- Carries the front of a plastic thigh socket on the hip pivot of a brace.
- Datum: the pivot axis; distances outward are from the socket's middle plane.
- At the pivot: a plain bush, 10 mm outside, whose 1 mm flange (15 mm across) runs against a fixed plate at 51 mm. A 16 mm washer, 1 mm thick, runs on the inner side, with its face at 46.85 mm. Keep between 46.85 and 50 mm here.
- On the socket: two 8 mm spigots, 58 and 88 mm from the pivot on one straight line. The wall's outside lies at 46.1 and 45.2 mm there and leans 4 degrees, with its level lines 25.5 degrees off that line.
- Each spigot's screw has a 15 mm washer.
- Load: 490 N, push or pull, within 7 degrees of the line.
- Sweat and rain.
- 200 a year.

The pivot end must stand square to its axis while the other end lies flat on a leaning wall. One 4 degree bend does both. Since the wall's level lines run askew, so does the bend: it crosses the arm at 25.5 degrees, about 28 mm from the pivot. That keeps it 4 mm clear of the pivot washer and more than 5 mm clear of the first screw's washer.

The force runs nearly along the arm, so a flat strip is enough. I take 304 sheet, 3 mm thick and 18 mm wide. Beside the 10 mm pivot hole, 490 / (8 × 3) gives 20 MPa. The first spigot's hole bears more: 7 degrees off the line, 60 N pushes sideways 58 mm away, and 60 × 58 / 148 mm³ gives 24 MPa. The pull along the arm adds 490 / (10 × 3) = 16 MPa. The bend has also brought the strip's middle 0.9 mm inward there, from 48.5 to 47.6 mm, and 490 × 0.9 / 15 mm³ adds 29 MPa. That makes 69 MPa, and 304 yields at about 200. The inner face lies at 47 mm and the outer at 50, which leaves room for the bush's flange and 0.15 mm of play at the washer.

It is laser-cut and set over on the brake, and the holes for bush and spigots are reamed. The pivot end is a full 9 mm radius. The far end stops 9 mm past the last spigot, with 6 mm corners.

The part in CadQuery (millimetres):

```python
"""Front arm, as it lies on the socket. The origin is in the socket's middle plane at its lower rim; x points to the thigh's outer side,
z up the thigh, and the arm lies on the -y side. The pivot axis runs along y through x = -85.3, z = 126.3."""

import math
import cadquery as cq

BUSH_D = 10  # H7 housing of the 8 mm plain bushes
PIVOT_X, PIVOT_Z = 20, 574
ABDUCTION = 38
SOCKET_Y = -10
SOCKET = cq.Location((165, SOCKET_Y, 527), (0, 1, 0), -ABDUCTION)
SOCKET_HALF = 39
SOCKET_TAPER = 4
ARM_W, ARM_T, ARM_IN, ARM_ANGLE, ARM_L, ARM_SCREWS, ARM_END_R = 18, 3, 47, 12.5, 97, (58, 88), 6
SPIGOT_D = 8  # the wall bush's spigot fits a reamed hole of the arm
BEND_R = ARM_T
BEND_K = 0.38
X, Y = cq.Vector(1, 0, 0), cq.Vector(0, 1, 0)


def sin(degrees):
    return math.sin(math.radians(degrees))


def cos(degrees):
    return math.cos(math.radians(degrees))


def tan(degrees):
    return math.tan(math.radians(degrees))


def point(place, at):
    return cq.Vector(*(place * cq.Location(at)).toTuple()[0])


def crossing(a, b):
    return a.origin + a.xDir * ((b.origin - a.origin).dot(b.zDir) / a.xDir.dot(b.zDir))


def bent(share=1.0):
    """The turn about the bend's axis, which lies under the sheet."""
    return (
        cq.Location((0, 0, -BEND_R))
        * cq.Location((0, 0, 0), (0, 1, 0), SOCKET_TAPER * share)
        * cq.Location((0, 0, BEND_R))
    )


def socket_half(z):
    return SOCKET_HALF + z * tan(SOCKET_TAPER)


def front_wall(x, z, lift=0.0):
    normal = cq.Vector(0, -cos(SOCKET_TAPER), -sin(SOCKET_TAPER))
    return cq.Plane(cq.Vector(x, -socket_half(z), z) + normal * lift, X, normal)


PIVOT = point(SOCKET.inverse, (PIVOT_X, SOCKET_Y, PIVOT_Z))
ARM_WAY = cq.Vector(cos(ARM_ANGLE - ABDUCTION), 0, sin(ARM_ANGLE - ABDUCTION))
ARM_HOLES = [PIVOT + ARM_WAY * at for at in ARM_SCREWS]
ARM_SEATS = [front_wall(hole.x, hole.z).origin for hole in ARM_HOLES]

# square to the pivot, then set over to lie on the socket's wall
end = PIVOT + ARM_WAY * ARM_L
wall = front_wall(end.x, end.z, ARM_T / 2)
along = ARM_WAY - Y * (ARM_WAY.dot(wall.zDir) / wall.zDir.y)
first = cq.Plane(PIVOT - Y * (ARM_IN + ARM_T / 2), ARM_WAY, Y * -1)
second = cq.Plane(wall.origin, along, wall.zDir)

# the bend runs along x, aslant across the arm
corner = (crossing(first, second) + crossing(second, first)) * 0.5
way = (corner - first.origin).normalized()
square = X.dot(first.zDir.cross(way))
setback = (BEND_R + ARM_T / 2) * tan(SOCKET_TAPER / 2)
start = corner - way * (setback / square)
bend_length = math.radians(SOCKET_TAPER) * (BEND_R + BEND_K * ARM_T)

# where each flat of the blank comes to lie
inner = first.zDir * (ARM_T / 2)
pivot_flat = cq.Location(cq.Plane(first.origin - inner, way, first.zDir))
bend = cq.Location(cq.Plane(start - inner, X.cross(first.zDir), first.zDir))
line = pivot_flat.inverse * bend  # where the bend starts in the blank, x across it
wall_flat = bend * bent() * cq.Location((-bend_length, 0, 0)) * line.inverse

screws = [point(wall_flat.inverse, seat) for seat in ARM_SEATS]
blank = (
    cq.Workplane("XY")
    .moveTo(0, -ARM_W / 2)
    .lineTo(ARM_L, -ARM_W / 2)
    .lineTo(ARM_L, ARM_W / 2)
    .lineTo(0, ARM_W / 2)
    .threePointArc((-ARM_W / 2, 0), (0, -ARM_W / 2))
    .close()
    .extrude(ARM_T)
    .edges("|Z and >X")
    .fillet(ARM_END_R)
)
bores = (
    cq.Workplane("XY")
    .circle(BUSH_D / 2)
    .pushPoints([(p.x, p.y) for p in screws])
    .circle(SPIGOT_D / 2)
    .extrude(ARM_T)
)
blank = blank.cut(bores)


def part_of_blank(middle):
    """The blank's part on one side of the bend."""
    side = cq.Workplane("XY").box(300, 300, 4 * ARM_T).translate((middle, 0, 0))
    return blank.intersect(cq.Workplane(obj=side.val().moved(line)))


pivot_part = part_of_blank(-150).val().moved(pivot_flat)
wall_part = part_of_blank(bend_length + 150).val().moved(wall_flat)

# the part of the blank that lies within the bend, bent
sections = []
for i in range(4):
    across = point(line, (bend_length * i / 3, 0, 0)).y
    low, high = (-ARM_W / 2 - across) / square, (ARM_W / 2 - across) / square
    section = cq.Wire.makePolygon(
        [cq.Vector(0, low, 0), cq.Vector(0, high, 0), cq.Vector(0, high, ARM_T), cq.Vector(0, low, ARM_T)],
        close=True,
    )
    sections.append(section.moved(bend * bent(i / 3)))
bend_part = cq.Solid.makeLoft(sections)

result = (
    cq.Workplane(obj=pivot_part)
    .union(cq.Workplane(obj=bend_part), tol=1e-4)
    .union(cq.Workplane(obj=wall_part), tol=1e-4)
)
```
